Forty of these are needed a year, four to a drone, as the fixed inner end of a folding arm whose rotors lift 120 N at 750 mm from the body's centre. Measured from that centre along the arm, two clamps 12 mm wide, bored 28.05 mm, grip it at 165 and 234 mm; a 3 mm dowel stands up in the inner one, to 12.6 mm below the arm's axis, and must set the arm's depth and roll. The hinge fitting takes its outer end in a socket of 28.1 mm, from 281 to 311 mm, with four 2.4 mm rivets at 301 mm (top, bottom and both sides), and an 11 mm bundle of leads runs through the middle.

Bending decides the section. At the outer clamp's edge, 240 mm from the centre, the moment is 120 N x 510 mm = 61 N m. A tube 28 mm outside and 25 inside has a modulus of 785 mm³, so it sees 78 MPa. Roll-wrapped carbon-epoxy tube bears 600 MPa, 7.7 times as much, and its bore leaves ample room for the leads.

The carbon-epoxy tube is bought ground to size, sawn to 161 mm and drilled in a jig: two 2.5 mm cross holes, 10 mm from the outer end, make the four rivet places.

At the inner end a notch 3.05 mm wide and 16.5 mm long is cut through the lower wall only. It slides over the dowel until its round end touches, which fixes depth and roll together. Its 0.05 mm of play keeps the rotor axis upright. The notch lies in line with a pair of rivet holes, so one jig sets both. It ends at the inner clamp, where the arm's bending has nearly run out.

CAD program (CadQuery, mm):

```python
"""Stub tube. The notch slides onto the inner clamp's dowel, which sets the arm's length and keeps the rotor axis upright.

Z runs outward along the arm from the tube's inner end, which lies 150 mm from the body's centre; +X faces down."""

import cadquery as cq

ARM_D, ARM_BORE = 28, 25
STUB_START = 150
FOLD_AT = 328
CLAMPS_AT = (165, 234)
KEY_PLAY = 0.05
RIVET_HOLE = 2.5
FORK_SEAT = -17
FORK_RIVETS = -27
DOWEL_D = 3

STUB_L = FOLD_AT + FORK_SEAT - STUB_START
KEY_L = CLAMPS_AT[0] - STUB_START + DOWEL_D / 2
RIVETS_AT = FOLD_AT + FORK_RIVETS - STUB_START

tube = cq.Workplane("XY").circle(ARM_D / 2).circle(ARM_BORE / 2).extrude(STUB_L)

for plane in ("YZ", "XZ"):
    rivet_hole = (
        cq.Workplane(plane)
        .center(0, RIVETS_AT)
        .circle(RIVET_HOLE / 2)
        .extrude(ARM_D, both=True)
    )
    tube = tube.cut(rivet_hole)

notch = cq.Workplane("YZ").slot2D(2 * KEY_L, DOWEL_D + KEY_PLAY, 90).extrude(ARM_D)

result = tube.cut(notch)
```
